This piece houses the tilt shaft of a welding positioner. All positions run forward from its joint face with the gear case.

- Rear bearing 30214, 125 mm outside: its cup backs on a shoulder at 18.25 mm and opens to the rear.
- Front bearing 30216, 140 mm outside: its cup backs on a shoulder at 208 and opens to the front.
- Shaft seal 130 × 160 × 12, its front face at 252. A ring turns from 256 on.
- Gear case: a 138 mm bore, and eight M10 screws on a 158 mm circle that reach 14 mm past the joint.
- Two 12 mm support plates, 100 mm apart inside, hold it from underneath, from 40 to 214. Their inner edges meet the piece 72.4 mm below the axis.

The shaft brings a bending moment of 5.2 kN m at the front bearing; the case brings 1,350 N m of torque, and 2,700 when the motor trips. The bearings run in grease, renewed from outside. Quantity: 60 a year.

The support plates touch at 50 mm out and 72.4 mm down, which makes the outside 176 mm. At its weakest, round the 140 mm front seat, the section modulus is about 320 cm³, so 5.2 kN m gives only 16 MPa. True seats matter more than strength. I turn it in weldable S355 and finish both seats in line after welding, because the heat moves them. They are 0.04 mm under the cups' size, for a press fit.

A 110 mm bore leaves a shoulder of 7.5 mm at the rear. Carried on to the front seat, it would leave 15 mm there and cover the whole back of the cup, so a worn cup couldn't be driven or pulled out. The bore therefore opens to 124 mm over the last 10 mm behind the front shoulder, which leaves that shoulder 8 mm high and gives a puller an edge to catch: nearly 4 mm of the cup's back. An 8 mm spigot centres the gear case. The M10 holes would have just 4 mm of metal outside them, so a 218 mm flange runs into the barrel with a 20 mm radius. At the front the outside grows to 194 mm, which leaves 17 mm round the seal; a shallow groove runs round this collar. An M6 nipple at 170 mm feeds grease between the bearings.

CAD program (CadQuery, mm):

```python
"""Barrel. z runs forward from the joint face, and the support plates lie toward -y. FRONT is -x, the side with the nipple."""

import math
import cadquery as cq

FRONT = (-1, 0, 0)
PITCH = {10: 1.5}
TAP_DRILL = {6: 5, 10: 8.5}
CASE_PLAY = 0.12
HOUSED = 0.04
EDGE = 1  # chamfer on the standing edges

FRONT_BEARING_OD, REAR_BEARING_OD = 140, 125
BARREL_SEAL_OD, BARREL_SEAL_WIDTH = 160, 12
BARREL_D, BARREL_L = 176, 252
BARREL_FLANGE_D, BARREL_FLANGE_T, BARREL_COVE = 218, 5, 20
COLLAR_D, COLLAR_FROM, COLLAR_SLOPE = 194, 230, 16
# a turned groove: the diameter of its floor, its start and its end
COLLAR_GROOVE_D, COLLAR_GROOVE_START, COLLAR_GROOVE_END = COLLAR_D - 3, 236, 239
CASE_SPIGOT_D, CASE_SPIGOT_L = 138, 8
BARREL_BORE, FRONT_CUP_AT, REAR_CUP_AT = 110, 208, 18.25
PULLER_ROOM_D, PULLER_ROOM_START = 124, FRONT_CUP_AT - 10  # bares the inner edge of the front cup's back
BARREL_NIPPLE_AT = 170

spigot_r = (CASE_SPIGOT_D - CASE_PLAY) / 2
rear_cup_r = (REAR_BEARING_OD - HOUSED) / 2
front_cup_r = (FRONT_BEARING_OD - HOUSED) / 2
seal_r = BARREL_SEAL_OD / 2
seal_at = BARREL_L - BARREL_SEAL_WIDTH

barrel = (
    cq.Workplane("XZ")
    # outside, from the case spigot to the collar
    .moveTo(spigot_r - EDGE, -CASE_SPIGOT_L)
    .lineTo(spigot_r, EDGE - CASE_SPIGOT_L)
    .lineTo(spigot_r, 0)
    .lineTo(BARREL_FLANGE_D / 2 - EDGE, 0)
    .lineTo(BARREL_FLANGE_D / 2, EDGE)
    .lineTo(BARREL_FLANGE_D / 2, BARREL_FLANGE_T)
    .lineTo(BARREL_D / 2 + BARREL_COVE, BARREL_FLANGE_T)
    .tangentArcPoint((BARREL_D / 2, BARREL_FLANGE_T + BARREL_COVE), relative=False)
    .lineTo(BARREL_D / 2, COLLAR_FROM - COLLAR_SLOPE)
    .lineTo(COLLAR_D / 2, COLLAR_FROM)
    .lineTo(COLLAR_D / 2, BARREL_L - 2)
    .lineTo(COLLAR_D / 2 - 2, BARREL_L)
    # inside, from the seal back to the rear cup
    .lineTo(seal_r + EDGE, BARREL_L)
    .lineTo(seal_r, BARREL_L - EDGE)
    .lineTo(seal_r, seal_at)
    .lineTo(front_cup_r + EDGE, seal_at)
    .lineTo(front_cup_r, seal_at - EDGE)
    .lineTo(front_cup_r, FRONT_CUP_AT)
    .lineTo(PULLER_ROOM_D / 2, FRONT_CUP_AT)
    .lineTo(PULLER_ROOM_D / 2, PULLER_ROOM_START)
    .lineTo(BARREL_BORE / 2, PULLER_ROOM_START)
    .lineTo(BARREL_BORE / 2, REAR_CUP_AT)
    .lineTo(rear_cup_r, REAR_CUP_AT)
    .lineTo(rear_cup_r, EDGE - CASE_SPIGOT_L)
    .lineTo(rear_cup_r + EDGE, -CASE_SPIGOT_L)
    .close()
    .revolve(360, (0, 0, 0), (0, 1, 0))
)

groove = (
    cq.Workplane("XY", origin=(0, 0, COLLAR_GROOVE_START))
    .circle(COLLAR_D)
    .circle(COLLAR_GROOVE_D / 2)
    .extrude(COLLAR_GROOVE_END - COLLAR_GROOVE_START)
)
barrel = barrel.cut(groove)

# blind M10 taps for the case, with their drill points
tap_depth = 20
core = TAP_DRILL[10] / 2
drilled_depth = tap_depth + 2 * PITCH[10]
tap = (
    cq.Workplane("XZ")
    .polyline([
        (0, 0), (10 / 2, 0), (10 / 2, tap_depth), (core, tap_depth), (core, drilled_depth),
        (0, drilled_depth + core / math.tan(math.radians(70))),
    ])
    .close()
    .revolve(360, (0, 0, 0), (0, 1, 0))
    .val()
)
barrel_taps = cq.Workplane("XY").polarArray(158 / 2, 22.5, 360, 8).eachpoint(lambda loc: tap.moved(loc))
barrel = barrel.cut(barrel_taps)

# grease nipple: a sunk seat, an M6 thread and the way into the bore
nipple_plane = cq.Plane(origin=(-BARREL_D / 2, 0, BARREL_NIPPLE_AT), xDir=(0, 1, 0), normal=FRONT)
barrel = (
    barrel.copyWorkplane(cq.Workplane(nipple_plane))
    .cboreHole(6, 14, 1, 1 + 10)
    .copyWorkplane(cq.Workplane(nipple_plane))
    .hole(TAP_DRILL[6], 1 + (BARREL_D - BARREL_BORE) / 2)
)

result = barrel
```
